- Seat for a load-holding check valve: a 6 mm ball closes its outer end and locks oil in a cylinder.
- Fits a 15 mm bore in an aluminium block. The bore ends on a ledge round a 12 mm pilot bore, whose mouth is chamfered to 12.6 mm; a cap stands 6.1 mm above that ledge.
- A 12 mm pilot piston in the pilot bore comes up and must stop 3 mm below the ledge. Its 2.5 mm stem passes through the seat and lifts the ball.
- The pilot must open the valve at a ninth of the held pressure.
- Oil flows through at up to 30 cm³/s, also while the piston stands against the seat.
- Holds 210 bar from the ball's side, without leaking round the outside.
- Two in each product, 600 a year.

A ninth of the pressure on a 12 mm piston means a 4 mm hole. Round the 2.5 mm stem that leaves 7.7 mm², and the oil passes at 3.9 m/s.

The ball closes on the hole's sharp edge, so the seat is 42CrMo4, turned, hardened and lapped there. Edge, land and ring groove come from one chucking.

An 8 mm nose reaches 3 mm into the pilot bore and is the piston's stop. A slot across it, 3 wide and 2.6 deep, lets the cylinder's oil out while the piston stands on it.

The 14.95 mm land carries a 1.5 mm O-ring and rests on the ledge. At 210 bar it presses with 3.7 kN on about 37 mm², or 100 MPa, which the aluminium bears. At 9 mm overall, the seat leaves the cap 0.1 mm of play.

The model, in CadQuery:

```python
"""Check seat. z runs from the nose's end toward the ball; the block's ledge lies at z = 3."""

import cadquery as cq

RING_DEPTH, RING_WIDTH = 1.15, 2  # groove for a 1.5 cord: 23% squeeze, 77% fill
RING_Z = 4.4

SEAT_BORE = 15
CHECK_FLOOR = 9
CHECK_HOLE = 4
SEAT_Z = 6
SEAT_L = 9
SEAT_SLOT = 3
SEAT_SLOT_DEPTH = 2.6

NOSE_R = 8 / 2
BODY_R = (SEAT_BORE - 0.05) / 2
REAR_R = 13 / 2
LEDGE = CHECK_FLOOR - SEAT_Z
BODY_END = 8

# blank: (radius, z) corners with the outer edges chamfered
blank = (
    cq.Workplane("XZ")
    .polyline([
        (0, 0),
        (NOSE_R - 0.3, 0),
        (NOSE_R, 0.3),
        (NOSE_R, LEDGE),
        (BODY_R - 0.3, LEDGE),
        (BODY_R, LEDGE + 0.3),
        (BODY_R, BODY_END - 0.3),
        (BODY_R - 0.3, BODY_END),
        (REAR_R, BODY_END),
        (REAR_R, SEAT_L - 0.2),
        (REAR_R - 0.2, SEAT_L),
        (0, SEAT_L),
    ])
    .close()
    .revolve(360, (0, 0, 0), (0, 1, 0))
)

ring_groove = (
    cq.Workplane("XY", origin=(0, 0, RING_Z))
    .circle(SEAT_BORE)
    .circle(SEAT_BORE / 2 - RING_DEPTH)
    .extrude(RING_WIDTH)
)

# oil passes while the pilot piston stands on the seat
slot = cq.Workplane("XY").box(10, SEAT_SLOT, SEAT_SLOT_DEPTH, centered=(True, True, False))

result = (
    blank
    .cut(ring_groove)
    .faces(">Z").workplane(origin=(0, 0, SEAT_L))
    .hole(CHECK_HOLE)
    .cut(slot)
)
```
